- Needed: 1,200 a year, one for each robot arm.
- Grips nine lines where they pass a wall in the base, so that twist from the turning column above never reaches their plugs.
- Seat: Ø76 with one flat, 35 mm from the centre; 10.5 mm deep, with a Ø68 hole behind. A flat plate with a Ø62 hole is screwed over it.
- The lines lie on a 24 mm radius, as in the column's clamp. Diameter and angle from the flat, anticlockwise seen from the Ø68 side: 7 at 10°, 4 at 42°, 7 at 72°, 7 at 106°, 6 at 138°, 12 at 180°, 12 at 235°, 7 at 285°, 10 at 330°.
- They arrive with their connectors fitted, which do not pass holes of these sizes.
- The column turns ±185°.
- Dry room; some dust.

The connectors rule out threading the lines through closed holes. Each hole therefore has a 1 mm slit to the rim, and its line is laid in from the side.

Rubber grips without cutting into a jacket. The piece is flat with straight edges, so a water jet cuts it from 12 mm NBR sheet and no mould is needed. A steel-rule die would not do: it cannot clear slits 1 mm wide, or the 3.5 mm hole, through 12 mm of rubber.

Three squeezes make the grip. Each hole is 0.5 mm smaller than its line. The disc is Ø79 for a Ø76 seat, which takes about π × 3 = 9.4 mm off its circumference and so closes the nine slits. The 12 mm thickness stands 1.5 mm proud of the seat, and the plate presses it flat.

The flat, 36.5 mm from the centre, has the same oversize. It stops the disc from turning in its seat and puts every line at the angle that it has in the column's clamp, so the bundle is untwisted at mid-travel.

CAD program (FreeCAD, mm):

```python
"""Cable grommet."""

import math
import FreeCAD as App
import Part
from FreeCAD import Vector


def polar(radius, angle):
    return radius * math.cos(math.radians(angle)), radius * math.sin(math.radians(angle))


EARTH_LUG = dict(wire=4)
INSERT = dict(thick=12, grip=0.5, slit=1)  # grip: its holes under the cables
BULKHEAD = dict(bore=76, flat=35)  # the wall in the base; the flat keys the grommet
A1_LANES = dict(A1=(12, 235), A2=(12, 180), A3=(10, 330), A4=(7, 72), A5=(7, 106), A6=(7, 10), data=(7, 285), air=(6, 138), earth=(EARTH_LUG["wire"], 42))  # each cable's diameter, and its angle from the flat
GROMMET = dict(squeeze=3, lanes=24)  # grips the cables in the bulkhead, untwisted at the column's mid-travel, so that they twist over 0.45 m


def keyed_disc(grow, thick):
    """The grommet's seat; or, grown, the grommet."""
    radius = (BULKHEAD["bore"] + grow) / 2
    flat = BULKHEAD["flat"] + grow / 2
    disc = Part.makeCylinder(radius, thick)
    beyond = Part.makeBox(radius, 4 * radius, thick + 2, Vector(flat, -2 * radius, -1))
    return disc.cut(beyond)


def round_lanes(lanes, radius):
    return [(d, polar(radius, angle), angle) for d, angle in lanes.values()]


thick = INSERT["thick"]
slit = INSERT["slit"]
holes = round_lanes(A1_LANES, GROMMET["lanes"])

result = keyed_disc(GROMMET["squeeze"], thick)
for d, (x, y), angle in holes:
    place = App.Placement(Vector(x, y, 0), App.Rotation(Vector(0, 0, 1), angle))
    hole = Part.makeCylinder((d - INSERT["grip"]) / 2, thick + 2, Vector(0, 0, -1))
    slot = Part.makeBox(30, slit, thick + 2, Vector(0, -slit / 2, -1))
    for tool in (hole, slot):
        result = result.cut(tool.transformed(place.toMatrix()))

result = result.removeSplitter()
Part.show(result)
```
